A round spindle motor, 80 mm in diameter and up to 15 kg, has to be held upright on the front of a machine's slide. The customer fits it and must be able to take it out without forcing it.

Measure from the slide's flat front face, its vertical centreline and its lower edge. The spindle's axis is 62 mm in front of the face. The slide has M8 threads 74 mm left and right of centre, 11 and 64 mm above the lower edge. Two ribs on the slide leave 172 mm between them.

The cut pushes sideways with up to 800 N. Chips and coolant mist are constant. Build rate is 150 a year.

The spindle needs an even grip all round, so this is a split ring in grey iron, sand cast solid and then bored to 80 mm over a height of 75 mm. The ring's wall is 13.6 to 15 mm at the front.

A back flange, 168 mm wide at its foot and 165 mm at its top, fits between the ribs with at least 2 mm each side. It is milled to 13 mm under the four M8 heads. The side load gives 800 × 62 = 50 N m, which screws 148 mm apart hold with about 340 N per pair.

One side is slit 4 mm wide, and two M6 pinch screws close it. With 5 kN in each, and leaving out the ring's own stiffness, friction is about 2 × 0.15 × 10 = 3 kN.

For removal, a threaded hole between the pinch screws ends in the slit. A pinch screw moved there bears on the far face and spreads the ring. Before either pinch screw is loosened, the spindle must be stood on a block, for only the ring's grip keeps its 15 kg from dropping. The other pinch screw is left slack while the ring is spread.

The part in CadQuery (millimetres):

```python
"""Spindle clamp."""

from math import radians, tan
import cadquery as cq

DRAFT = 1  # on moulded walls
BLEND = 3
STOCK = 4  # on cast faces that are milled
PITCH = {6: 1}
TAP_DRILL = {6: 5}
CLEARANCE = {6: 6.6, 8: 9}
COUNTERBORE = {6: 11}
LEAD_IN = 0.5
SPINDLE_D, SPINDLE_OUT, CLAMP_H, CLAMP_RING = 80, 62, 75, 55  # for an 80 mm spindle motor
CLAMP_FLANGE_X, CLAMP_FLANGE_T, CLAMP_X, CLAMP_FACE = 84, 16, 65, 88
SLIT_W = 4  # the jacking hole's drill and tap end in the slit, so that the screw bears on a whole face
CLAMP_SCREW_X, CLAMP_SCREW_Z, CLAMP_SCREW_SEAT = 74, (11, 64), 13
PINCH_X, PINCH_Z, PINCH_SUNK = 55, (14, 61), 7
JACKING_Z = 38  # a pinch screw is moved here to spread the slit while the spindle goes in
SIDES = (-1, 1)
JAW_T = CLAMP_FACE - SPINDLE_OUT - SLIT_W / 2
CAST_H = CLAMP_H + 6


def block(x0, x1, y0, y1, z0, z1):
    return cq.Workplane("XY", origin=(x0, y0, z0)).box(x1 - x0, y1 - y0, z1 - z0, centered=False)


def pad(x, y0, y1, r=3):
    """A rounded rectangle that is drawn up, narrowing by the draft."""
    outline = cq.Sketch().rect(2 * x, y1 - y0).vertices().fillet(r)
    return cq.Workplane("XY", origin=(0, (y0 + y1) / 2, -3)).placeSketch(outline).extrude(CAST_H, taper=DRAFT)


def inside_corner(edge):
    """The upright edges where the jaws meet the flange and the ring."""
    middle = edge.Center()
    at_ring = abs(middle.x) < CLAMP_X - 5
    at_flange = abs(middle.x) < CLAMP_X + 5 and middle.y > -CLAMP_FLANGE_T - 4
    return edge.BoundingBox().zlen > CLAMP_H and (at_ring or at_flange)


def drill(body, d, depth, heights):
    """Holes from the front of the jaws."""
    return (
        body.copyWorkplane(cq.Workplane("XZ", origin=(0, -CLAMP_FACE - 1, 0)))
        .pushPoints([(PINCH_X, z) for z in heights])
        .circle(d / 2)
        .cutBlind(-(depth + 1))
    )


ring = cq.Solid.makeCone(
    CLAMP_RING,
    CLAMP_RING - CAST_H * tan(radians(DRAFT)),
    CAST_H,
    pnt=cq.Vector(0, -SPINDLE_OUT, -3),
    dir=cq.Vector(0, 0, 1),
)
clamp = (
    pad(CLAMP_FLANGE_X, -CLAMP_FLANGE_T, STOCK)
    .union(pad(CLAMP_X, -CLAMP_FACE, 0))
    .union(cq.Workplane(obj=ring))
    .edges()
    .filter(inside_corner)
    .fillet(BLEND)
)

# milled back, end faces and flange seats
clamp = clamp.intersect(
    block(-CLAMP_FLANGE_X - 1, CLAMP_FLANGE_X + 1, -SPINDLE_OUT - CLAMP_RING - 1, 0, 0, CLAMP_H)
)
for s in SIDES:
    x0, x1 = sorted((s * (CLAMP_X + 1), s * (CLAMP_FLANGE_X + 1)))
    clamp = clamp.cut(block(x0, x1, -CLAMP_SCREW_SEAT - 8, -CLAMP_SCREW_SEAT, -1, CLAMP_H + 1))

# a through bore with a lead-in at both mouths
bore = (
    cq.Workplane("XZ", origin=(0, -SPINDLE_OUT, 0))
    .polyline([
        (0, 0),
        (SPINDLE_D / 2 + LEAD_IN, 0),
        (SPINDLE_D / 2, LEAD_IN),
        (SPINDLE_D / 2, CLAMP_H - LEAD_IN),
        (SPINDLE_D / 2 + LEAD_IN, CLAMP_H),
        (0, CLAMP_H),
    ])
    .close()
    .revolve(360, (0, 0), (0, 1))
)
clamp = clamp.cut(bore)
clamp = clamp.cut(
    block(0, CLAMP_FLANGE_X, -SPINDLE_OUT - SLIT_W / 2, -SPINDLE_OUT + SLIT_W / 2, 0, CLAMP_H)
)

# flange screws
clamp = (
    clamp.copyWorkplane(cq.Workplane("XZ", origin=(0, 1, 0)))
    .pushPoints([(s * CLAMP_SCREW_X, z) for s in SIDES for z in CLAMP_SCREW_Z])
    .circle(CLEARANCE[8] / 2)
    .cutBlind(CLAMP_SCREW_SEAT + 2)
)

# pinch screws: tapping drill, thread, clearance and head
clamp = drill(clamp, TAP_DRILL[6], JAW_T + 20 + 3 * PITCH[6], PINCH_Z)
clamp = drill(clamp, 6, JAW_T + 20, PINCH_Z)
clamp = drill(clamp, CLEARANCE[6], JAW_T, PINCH_Z)
clamp = drill(clamp, COUNTERBORE[6], PINCH_SUNK, PINCH_Z)

# jacking screw: thread and shank
clamp = drill(clamp, 6, JAW_T + SLIT_W / 2, [JACKING_Z])
clamp = drill(clamp, CLEARANCE[6], PINCH_SUNK, [JACKING_Z])

result = clamp
```
